This is the upright at the free edge of a machine guard's left side door, a framed clear door of about 4 kg that the operator opens by hand; 120 a year are needed. The door is 750 mm high, and from the stile's lower end two 30 x 30 door rails with M8 threads in their ends butt against its rear face at heights 15 and 735, an 8 mm pane enters the same face between them, and a bow handle with two M6 threads, 11 deep and 96 apart, sits on the outward left face with its middle at 370. Only 5 mm separates the stile's front face from the guard's post when the door is shut.

The stile has to frame a pane, join two rails and carry a handle. A 750 mm length of 30 x 30 slot profile does the first with no machining: its 8.2 mm slot takes the edge of the 8 mm pane. It is 6063-T6, sawn, drilled and anodised.

The rails are held by M8 screws through the stile at heights 15 and 735. A 15 mm counterbore, 9 deep, cuts away the slot's lips, so each head bears on the slot's solid floor. It also sinks the head: standing on the front face, a 4.4 mm button head would leave only 0.6 of the 5 mm gap to the post.

The handle's screws come from the inside face at heights 322 and 418, through 6.6 mm holes with 11 mm counterbores, also 9 deep. That leaves 21 mm of profile under the head, so a 30 mm screw enters the handle by 9 of its 11 mm.

The part in build123d (millimetres):

```python
"""Left handle stile. handle_side: the side of the machine whose handle it carries, or 0 for the hinge stile."""

from functools import cache
from build123d import *

def pm(size, middle=0):
    return (middle - size, middle + size)


def grid(xs, ys, zs):
    xs, ys, zs = [v if isinstance(v, (tuple, list)) else (v,) for v in (xs, ys, zs)]
    return [(x, y, z) for x in xs for y in ys for z in zs]


UP = (0, 0, 1)
RIGHT = (1, 0, 0)
BACK = (0, 1, 0)
CLEAR = {3: 3.4, 4: 4.5, 5: 5.5, 6: 6.6, 8: 9, 10: 11}
COUNTERBORE = {4: (8, 4.5), 5: (10, 5.5), 6: (11, 6.5), 8: (15, 9), 10: (18, 11)}
TABLE_Z = 800
GUARD_Z = 1620
PROFILE = 30
HEAD_Z = GUARD_Z - PROFILE
SLOT_MOUTH, SLOT_LIP, SLOT_W, SLOT_DEPTH = 8.2, 2.2, 16.5, 9  # slot B8
SIDE_DOOR_ZS = (TABLE_Z + PROFILE + 5, HEAD_Z - 5)
SIDE_DOOR_H = SIDE_DOOR_ZS[1] - SIDE_DOOR_ZS[0]
DOOR_RAIL_ZS = pm((SIDE_DOOR_H - PROFILE) / 2, sum(SIDE_DOOR_ZS) / 2)
HANDLE_Z = 1205
HANDLE_SPAN = 96


def at(x=0, y=0, z=0, way=UP, turn=0):
    """A place whose z axis points along way."""
    return Plane((x, y, z), x_dir=BACK if way[0] else RIGHT, z_dir=way).location * Rot(0, 0, turn)


def each(points, way=UP, turn=0):
    return [at(*p, way, turn) for p in points]


def boss(points, way, diameter, length, mode=Mode.ADD):
    with Locations(*each(points, way)):
        Cylinder(diameter / 2, length, align=(Align.CENTER, Align.CENTER, Align.MIN), mode=mode)


def drill(points, way, diameter, depth):
    boss(points, way, diameter, depth, Mode.SUBTRACT)


def counterbore(points, way, size, depth, sunk=None):
    """Clearance holes for cap screws whose heads lie under the face."""
    drill(points, way, CLEAR[size], depth)
    drill(points, way, COUNTERBORE[size][0], sunk or COUNTERBORE[size][1])


@cache
def profile_section(width):
    """30 x 30 with four slots, or 60 x 30 with one slot in its -y face and two in its +y face."""
    half = [(SLOT_MOUTH / 2, 0), (SLOT_MOUTH / 2, -SLOT_LIP), (SLOT_W / 2, -SLOT_LIP), (SLOT_W / 2, -4.2), (3.45, -SLOT_DEPTH)]
    cores = (0,) if width == PROFILE else pm(PROFILE / 2)
    with BuildSketch() as section:
        RectangleRounded(width, PROFILE, 2)
        with Locations(*[at(x, PROFILE / 2) for x in cores], at(0, -PROFILE / 2, turn=180), at(width / 2, turn=-90), at(-width / 2, turn=90)):
            Polygon(*[(-x, y) for x, y in half], *half[::-1], align=None, mode=Mode.SUBTRACT)
        with Locations(*[(x, 0) for x in cores]):
            Circle(3.4, mode=Mode.SUBTRACT)
        if width > PROFILE:
            with Locations((0, 4.5)):
                RectangleRounded(9.5, 17, 1, mode=Mode.SUBTRACT)
            with Locations((-16, -10), (16, -10)):
                RectangleRounded(10, 6, 1, mode=Mode.SUBTRACT)
    return section.sketch


def profile_screw_holes(points, way, size, depth):
    """The head passes the slot's lips and bears on its floor."""
    counterbore(points, way, size, depth, SLOT_DEPTH)


handle_side = -1

with BuildPart() as stile:
    extrude(profile_section(PROFILE), SIDE_DOOR_H)
    profile_screw_holes(grid(0, -PROFILE / 2, [z - SIDE_DOOR_ZS[0] for z in DOOR_RAIL_ZS]), BACK, 8, PROFILE)
    if handle_side:
        profile_screw_holes(grid(-handle_side * PROFILE / 2, 0, pm(HANDLE_SPAN / 2, HANDLE_Z - SIDE_DOOR_ZS[0])), (handle_side, 0, 0), 6, PROFILE)

result = stile.part
```
